This deck closes the rear half of a box-shaped platform and ties it to a hull on each side. Datum: the deck's middle, x across and y aft.

- The box below is 1,500 mm wide over its side walls. Cross walls support the deck at y = -460 and +460. Another deck plate meets it at y = -460.
- On each hull lies a strip 100 mm wide, centred at x = ±840, with M20 threads at y = -385, -235, -85, 65, 215 and 365.
- A hatch ring sits at the datum. Its opening is 520 mm across x and 360 mm along y, with round ends.
- One person, 1 kN, may stand anywhere.
- People handle the free edges. Outdoors, over fresh water.
- 20 a year.

The deck is both a lid and the joint to the hulls, so one flat plate does both. It is S235, cut from plate and painted.

It measures 1,780 × 920 mm. The width reaches the outer edges of both hull strips, and the length runs from one cross wall to the other.

Thickness comes from the person. A strip 300 mm wide beside the hatch, spanning 920 mm, sees 1,000 × 920 / 4 = 230 N m. At 6 mm its modulus is 1,800 mm³, which gives 128 MPa against a yield of 235.

Twelve 22 mm holes give the M20 bolts 2 mm of play, for hulls that are welded and never quite true. The opening repeats the hatch ring's own, so no ledge is left inside it. The top edges are broken by 0.3 mm on three sides. The fourth stays square, because it is welded to the next plate. The opening's lower edge is broken by 0.3 mm all round too: no weld covers it, and left square it can cut whoever reaches or climbs through the hatch.

The part in build123d (millimetres):

```python
"""Aft deck."""

from build123d import *

EDGE_BREAK = 0.3  # on cut edges that a hand meets and no weld covers
CLEAR = {3: 3.4, 4: 4.5, 5: 5.5, 6: 6.6, 8: 9, 10: 11, 12: 13.5, 14: 15.5, 16: 17.5, 20: 22}  # holes for bolts
HATCH_L = 620
HATCH_W = 460
HATCH_RIM = 50
PLATFORM_L = 1840
PLATFORM_DECK_W = 1780
PLATFORM_T = 6
STRIP_W = 100
STRIP_PITCH = 150
STRIP_BOLTS = 12
STRIP_X = (PLATFORM_DECK_W - STRIP_W) / 2
Y = Vector(0, 1, 0)


def row_of(pitch, count):
    return [(k - (count - 1) / 2) * pitch for k in range(count)]


def holes(d, points):
    """Holes right through, along z."""
    with Locations(*points):
        Cylinder(d / 2, 4000, mode=Mode.SUBTRACT)


def plate(size, thickness, *patterns, corner=8):
    """A rectangular plate on z = 0; each pattern is a hole's diameter and its places."""
    with BuildPart() as body:
        with BuildSketch():
            RectangleRounded(*size, corner) if corner else Rectangle(*size)
        extrude(amount=thickness)
        for d, points in patterns:
            holes(d, points)
    return body.part


def platform_bolts():
    """Those of the aft deck plate; the fore plate is its mirror image."""
    return [(x, y - PLATFORM_L / 4) for x in (-STRIP_X, STRIP_X) for y in row_of(STRIP_PITCH, STRIP_BOLTS) if y > 0]


def deck_plate(way):
    """Fore (-1) or aft (1). Its top edges are broken, but for the seam to the other plate."""
    with BuildPart() as deck:
        add(plate((PLATFORM_DECK_W, PLATFORM_L / 2), PLATFORM_T, corner=0))
        chamfer(deck.edges().group_by(Axis.Z)[-1].sort_by(Axis((0, 0, 0), way * Y))[1:], EDGE_BREAK)
        holes(CLEAR[20], [(x, way * y) for x, y in platform_bolts()])
    return deck.part


with BuildPart() as deck:
    add(deck_plate(1))
    with BuildSketch():
        SlotOverall(HATCH_L - 2 * HATCH_RIM, HATCH_W - 2 * HATCH_RIM)
    extrude(amount=PLATFORM_T, mode=Mode.SUBTRACT)
    opening = deck.faces().sort_by(Axis.Z)[0].inner_wires().sort_by(SortBy.LENGTH)[-1]
    chamfer(opening.edges(), EDGE_BREAK)  # hands and arms meet its lower edge on the way through

result = deck.part
```
